A robot's elbow servo must turn the arm without carrying its weight, and this part joins the two. Use the inner face of the upper arm's outer plate as z = 0, with z pointing into the joint. The plate is 2 mm thick, with an 11 mm centre hole and four 3.4 mm holes on an 18 mm circle.

The servo's horn has its face at z = 1.5. It is 24 mm across and 4 mm thick, with M3 threads on the same circle and an 8 mm pilot 1.5 mm high. Round it lies a ball bearing, bore 30 mm, whose inner ring is 33.8 mm across, starts at z = 2.05 and is 7 mm wide. The bearing sits in a plate of the forearm, whose screws have play so that this part can centre it on the servo. The plate's spacers are faced at assembly until this part seats on horn and inner ring together, within 0.05 mm.

The servo stalls at 14.7 N m, and the bearing sees up to 610 N. Ten a year; the joint must come apart for a new servo.

The horn lies inside the bearing, so the part becomes a cup over the horn. Its outside is the journal, 29.99 mm, which slides into the bearing by hand. Its inside is 24.3 mm, which leaves a wall of nearly 3 mm and clears the horn. A 33 mm collar seats on the inner ring and stays off the rest of the bearing.

The floor fills the 1.5 mm between horn and plate. Four M3 screws clamp all three together. At stall each carries 14.7 / 0.009 / 4 = 408 N, about 90 MPa on the edge of its hole in the thin floor, which steel bears easily. Stainless 303 turns easily and needs no plating, which would alter the journal's fit.

A stub just under 11 mm centres the plate, and its 8 mm hole takes the horn's pilot. Journal and bores are turned in one chucking, so they run true to each other.

CAD program (FreeCAD, mm):

```python
"""Elbow cup."""

import math
import FreeCAD as App
import Part
from FreeCAD import Vector


def polar(radius, angle, x=0, y=0):
    return x + radius * math.cos(math.radians(angle)), y + radius * math.sin(math.radians(angle))


def bolt_circle(diameter, count=4, first=45):
    return [polar(diameter / 2, first + 360 * k / count) for k in range(count)]


CLEAR = {2.2: 2.6, 2.9: 3.4, 3: 3.4, 4: 4.5, 5: 5.5, 6: 6.6}  # clearance holes, ISO 273
LEAD_IN = 0.5  # chamfer of the journal's end
PLAY = 0.3  # round the horn and beside the bearing's plate; also the small chamfers
HORN_D = 24
HORN_PILOT = 8
HORN_FIXES = bolt_circle(18)
ARM_WALL = 2
LINK_T = 2
OUTER_LINK_W = 68
FORE_OUTER = 66.5
OUTER_BEARING = (30, 33.8, 42, 7, 45, 1.75)
CUP_COLLAR, CUP_BORE, CUP_FLOOR, CUP_PILOT = 33, HORN_D + PLAY, 1.5, 11  # the elbow cup lies over the horn and runs in the outer bearing
OUTER_PLATE_T = 5
OUTER_PLATE_W = FORE_OUTER - ARM_WALL - PLAY - OUTER_PLATE_T


def rod(diameter, z0, z1, places=((0, 0),)):
    """A boss, or to cut away a hole, from z0 to z1 at each place."""
    return [Part.makeCylinder(diameter / 2, z1 - z0, Vector(x, y, z0)) for x, y in places]


def turned(profile):
    """The half section of a turned piece, from (diameter, z) points."""
    points = [Vector(d / 2, 0, z) for d, z in profile]
    return Part.Face(Part.makePolygon(points + points[:1]))


CUP_D, CUP_L, CUP_JOURNAL = OUTER_BEARING[0] - 0.01, OUTER_LINK_W - OUTER_PLATE_W, OUTER_PLATE_T + OUTER_BEARING[5]
CUP_OUTSIDE = [(CUP_D - 2 * LEAD_IN, 0), (CUP_D, LEAD_IN), (CUP_D, CUP_JOURNAL), (CUP_COLLAR, CUP_JOURNAL), (CUP_COLLAR, CUP_L),
               (CUP_PILOT - 0.03, CUP_L), (CUP_PILOT - 0.03, CUP_L + LINK_T - PLAY), (CUP_PILOT - 0.03 - 2 * PLAY, CUP_L + LINK_T)]
CUP_INSIDE = [(CUP_BORE + 2 * PLAY, 0), (CUP_BORE, PLAY), (CUP_BORE, CUP_L - CUP_FLOOR), (HORN_PILOT, CUP_L - CUP_FLOOR), (HORN_PILOT, CUP_L + LINK_T)]


def make_elbow_cup():
    """The horn screws clamp its floor between the horn and the upper arm's plate.

    Its open rim lies on z = 0 and z points out of the joint, so the plate's inner face lies at z = 8.8.
    """
    cup = turned(CUP_OUTSIDE + CUP_INSIDE[::-1]).revolve(Vector(0, 0, 0), Vector(0, 0, 1), 360)
    return cup.cut(rod(CLEAR[3], 0, CUP_L, HORN_FIXES))


result = make_elbow_cup()
Part.show(result)
```
